If the drive of a tilting cradle runs away, something solid has to end its travel in both directions. That is this piece's job.

- It stands on the front of a 20 mm mild steel column wall, below the tilt axis.
- It carries two bought polyurethane buffers, one facing each way: 50 mm across, 40 mm high, each with an M10 stud 12 mm long. Their common centre line is 270 mm from the tilt axis and 33 mm from the wall.
- At 90 degrees of tilt, a flat pad on the cradle lies parallel to the buffer's face, 63 mm from the plane through the tilt axis midway between the buffers. Contact is wanted about 2 degrees later.
- Drive and load together press with up to 20 kN.
- One per machine, 150 a year.

The thickness follows from the angle. Two degrees at the buffer's outer edge, 295 mm from the axis, is 10.3 mm of travel. 63 - 10.3 - 40 leaves 12.7 mm to the middle plane, so the block is 25 mm thick. That also takes both studs, 12 mm each, in one through thread.

It reaches 58 mm from the wall, so each buffer is backed over its full 50 mm and stays 8 mm clear of the wall. The root is 70 mm long. 20 kN at 33 mm gives 660 N m, and with 70 x 25² / 6 = 7290 mm³ that is 90 MPa in S235.

A plain rectangle is enough. It is flame-cut from plate and welded to the wall, and the M10 thread is tapped afterwards, so weld heat cannot spoil it.

The part in build123d (millimetres):

```python
"""Tilt stop. Stands on the drive wall with its edge at -y; the tilt axis lies on -x."""

from build123d import *

EDGE_BREAK = 0.5  # for plates too large for a deburring barrel; not used on this one
TILT_STOP = (70, 58, 25)
TILT_BUFFER = (50, 40)
TILT_BUFFER_STUD = (10, 12)
DOWN = (Align.CENTER, Align.CENTER, Align.MAX)
WAYS = {"+X": (1, 0, 0), "-X": (-1, 0, 0), "+Y": (0, 1, 0), "-Y": (0, -1, 0), "+Z": (0, 0, 1), "-Z": (0, 0, -1)}
MIDDLE = [(0, 0)]


def level(z):
    return Pos(0, 0, z)


def sink(face, d, depth, points=MIDDLE):
    with Locations(*[face * Pos(*p) for p in points]):
        Cylinder(d / 2, depth, align=DOWN, mode=Mode.SUBTRACT)


def break_edges(sides=("+Z", "-Z")):
    """Chamfers the outline of the plate in hand, on the faces that look these ways."""
    open_faces = [face for face in faces().filter_by(Plane.XY) for side in sides if face.normal_at().dot(Vector(WAYS[side])) > 0]
    chamfer([edge for face in open_faces for edge in face.outer_wire().edges()], EDGE_BREAK)


def make_plate(size, *holes, radius=2, dressed=False):
    """A rectangle about the origin, with through holes given as (diameter, points)."""
    with BuildPart() as plate:
        with BuildSketch():
            RectangleRounded(*size[:2], radius) if radius else Rectangle(*size[:2])
        extrude(amount=size[2])
        if dressed:
            break_edges()
        for d, points in holes:
            sink(level(size[2]), d, size[2], points)
    return plate.part


TILT_STOP_HOLE = ((TILT_BUFFER[0] - TILT_STOP[0]) / 2, (TILT_STOP[1] - TILT_BUFFER[0]) / 2)

result = make_plate(TILT_STOP, (TILT_BUFFER_STUD[0], [TILT_STOP_HOLE]), radius=0)
```
